The right handle of a car polisher needs a soft cover where the palm and fingers close, for a hand that may be damp or waxy and may lean 100 N on it. The handle is an arc of 144.5 mm mean radius, 27 mm wide, reaching 19 mm above and 12 mm below the seam of its two hard shells; the cover may take up to 35° of arc either way from the middle, because a switch follows in front. The shells have 2.5 mm walls and can be recessed, slotted or opened at the seam to suit, but three hard pads on the outer face, 16 mm wide, 21 mm high and at 32 mm pitch, must show through flush (they reach 13.5 mm above and 7.5 mm below the seam, and the middle one sits 2 mm in front of the arc's middle); 60,000 covers are needed a year.

The cover has to feel soft, yet not creep round the arc or peel at its edges. I mould it in TPE as a 1.8 mm skin let into the handle, so its base surface runs flush with the hard shells. Forty shallow ribs, 0.6 mm high and about 4.4 mm apart, give the hand a hold and strip from the tool without slides.

Three windows fit round the hard pads and stop the skin from sliding along the handle. Four tabs, 6 mm wide, pass through the seam, and their 0.9 mm barbs catch behind the walls. That holds the middle but not the long edges, so 15 small fins along them go through slots and hook their toes under the wall. The skin covers 64° of arc and its corners are cut off by 3.5 mm, so that no sharp tip is left to lift.

CAD program (FreeCAD, mm):

```python
"""Right grip."""

import FreeCAD as App
import Part
from FreeCAD import Vector
from math import atan2, cos, degrees, radians, sin, tan

DRAFT = 1
WALL = 2.5
UP, DOWN = 1, -1
HANDLE_CENTRE = (-2, -36.5)
HANDLE_R = 144.5
HANDLE_W = 27
HANDLE_H = {UP: 19, DOWN: 12}
HANDLE_ROUND = {UP: 12.5, DOWN: 11.5}
GRIP_T, GRIP_START, GRIP_END, GRIP_RIB_PITCH, GRIP_RIB_H, GRIP_CORNER = 1.8, -29.5, 34.5, 1.6, 0.6, 3.5
GRIP_EDGE = {UP: [(147, GRIP_START), (147, -24), (142.5, -22), (142.5, 22), (149.5, 24), (149.5, GRIP_END)], DOWN: [(148.5, GRIP_START), (148.5, GRIP_END)]}
WINDOW_PITCH, WINDOW = 32, [(5.5, -7.5), (7.9, -5), (8, 0), (7.7, 11), (5, 13.5)]
GRIP_TABS, TAB_W, TAB_T, BARB = (-68, -16, 16, 74), 6, 3.4, 0.9
GRIP_TOES = [(143, 15.6, (-16.2, -5.5, 7, 18)), (150, 13.6, (-26, 25, 32)), (149, -7.8, (-27, -22, -7, -4, 5.5, 8.5, 24, 32))]  # radius, height of the wall's inside, angles
TOE_W, TOE_L, TOE_H = 2, 3.5, 3
HANDLE_AXIS = Vector(*HANDLE_CENTRE, 0), Vector(0, 0, 1)


def polygon(points):
    """A face in the YZ plane."""
    return Part.Face(Part.makePolygon([Vector(0, y, z) for y, z in [*points, points[0]]]))


def about_x(points):
    return points + [(x, -y) for x, y in reversed(points) if y]


def about_y(points):
    return points + [(-x, y) for x, y in reversed(points) if x]


def on_handle(r, angle):
    return HANDLE_CENTRE[0] + r * sin(radians(angle)), HANDLE_CENTRE[1] + r * cos(radians(angle))


def oval(inset=0):
    """The handle's section."""
    inner, outer = HANDLE_R - HANDLE_W / 2 + inset, HANDLE_R + HANDLE_W / 2 - inset
    top, bottom = (side * (HANDLE_H[side] - inset) for side in (UP, DOWN))
    round_up, round_down = (HANDLE_ROUND[side] - inset for side in (UP, DOWN))
    points = [
        Vector(0, y, z)
        for y, z in [(outer, 0), (outer - 0.3, top), (inner + 0.3, top), (inner, 0), (inner + 0.2, bottom), (outer - 0.2, bottom)]
    ]
    radii = [0, round_up, round_up, 0, round_down, round_down]

    edges = []
    last = points[0]
    for i in range(1, len(points)):
        corner, r = points[i], radii[i]
        start = end = corner
        if r:
            back = (points[i - 1] - corner).normalize()
            ahead = (points[(i + 1) % len(points)] - corner).normalize()
            half = back.getAngle(ahead) / 2
            start = corner + back * (r / tan(half))
            end = corner + ahead * (r / tan(half))
            middle = corner + (back + ahead).normalize() * (r / sin(half) - r)
        edges.append(Part.LineSegment(last, start).toShape())
        if r:
            edges.append(Part.Arc(start, middle, end).toShape())
        last = end
    edges.append(Part.LineSegment(last, points[0]).toShape())
    return Part.Face(Part.Wire(edges))


def hoop(section, angle=110):
    return (
        section.translated(HANDLE_AXIS[0])
        .rotated(*HANDLE_AXIS, -angle / 2)
        .revolve(*HANDLE_AXIS, angle)
    )


def drafted(side, r=0):
    """Section of the space beyond r, which widens away from the seam."""
    height = side * 22
    return polygon([(r, 0), (r - 22 * tan(radians(DRAFT)), height), (r + 300, height), (r + 300, 0)])


def left_of(side, start, end):
    """The space to the left of a line in plan, with a drafted face."""
    dx, dy = end[0] - start[0], end[1] - start[1]
    space = drafted(side).translated(Vector(-400, 0, 0)).extrude(Vector(800, 0, 0))
    return space.rotated(Vector(0, 0, 0), Vector(0, 0, 1), degrees(atan2(dy, dx))).translated(Vector(*start, 0))


def grip_sector(side):
    """The sector outside the grip's upper or lower edge."""
    edge = GRIP_EDGE[side]
    corners = [on_handle(*corner) for corner in edge]
    first, last = edge[0][0], edge[-1][0]
    if side == UP:
        # The edge dips between two sloping steps
        sector = (
            hoop(drafted(side, edge[2][0]))
            .common(left_of(side, corners[1], corners[2]))
            .common(left_of(side, corners[3], corners[4]))
            .fuse(hoop(drafted(side, first), 50).rotated(*HANDLE_AXIS, 30))
            .fuse(hoop(drafted(side, last), 50).rotated(*HANDLE_AXIS, -30))
        )
    else:
        sector = hoop(drafted(side, first))

    # Ends and their chamfered corners
    lines = [
        (on_handle(300, GRIP_START), corners[0]),
        (on_handle(first + GRIP_CORNER, GRIP_START), on_handle(first, GRIP_START + degrees(GRIP_CORNER / first))),
        (on_handle(last, GRIP_END - degrees(GRIP_CORNER / last)), on_handle(last + GRIP_CORNER, GRIP_END)),
        (corners[-1], on_handle(300, GRIP_END)),
    ]
    for start, end in lines:
        sector = sector.common(left_of(side, start, end))
    return sector


def grip_seat():
    """What the left grip takes from the handle: a skin, less the three pads."""
    seat = grip_sector(UP).fuse(grip_sector(DOWN)).cut(hoop(oval(GRIP_T)))
    outline = about_y(WINDOW)
    outline = Part.makePolygon([Vector(x, 90, z) for x, z in [*outline, outline[0]]])
    window = Part.Face(outline).extrude(Vector(0, 40, 0))
    for x in (-WINDOW_PITCH, 0, WINDOW_PITCH):
        seat = seat.cut(window.translated(Vector(x, 0, 0)))
    return seat


def grip_tabs():
    # Barbed tabs that pass through the seam
    seat = HANDLE_R + HANDLE_W / 2 - GRIP_T
    catch, half = seat - WALL - 0.2, TAB_T / 2
    barb = [(catch, half), (catch, half + BARB), (catch - 2.5, half - 0.6)]
    tabs = [Part.makeBox(TAB_W, 60, 10, Vector(x - TAB_W / 2, 70, -5)) for x in GRIP_TABS]
    return Part.Compound(tabs).common(hoop(polygon(about_x([(seat + 0.5, half), *barb]))))


def grip_toes():
    # Fins along both edges pass through the handle's wall, and their toes hook under it
    fin = [(-TOE_L, -TOE_H), (15, -TOE_H), (15, 5), (0, 5), (0, 0), (-TOE_L / 2, 0), (-TOE_L, -1)]
    toes = []
    for r, z, angles in GRIP_TOES:
        side = UP if z > 0 else DOWN
        toe = polygon([(y, side * h) for y, h in fin]).extrude(Vector(TOE_W, 0, 0))
        for angle in angles:
            x, y = on_handle(r, angle)
            toes.append(toe.translated(Vector(x - TOE_W / 2, y, z)))
    return Part.Compound(toes).common(hoop(oval(GRIP_T - 0.5)))


def make_left_grip():
    rib = hoop(oval(-GRIP_RIB_H), GRIP_RIB_PITCH / 2)
    count = round((GRIP_END - GRIP_START) / GRIP_RIB_PITCH)
    ribs = [rib.rotated(*HANDLE_AXIS, -GRIP_START - GRIP_RIB_PITCH * (i + 0.5)) for i in range(count)]
    grip = hoop(oval()).multiFuse(ribs).common(grip_seat())
    return grip.fuse(grip_tabs()).fuse(grip_toes()).removeSplitter()


result = make_left_grip().mirror(Vector(0, 0, 0), Vector(0, 1, 0))
Part.show(result)
```
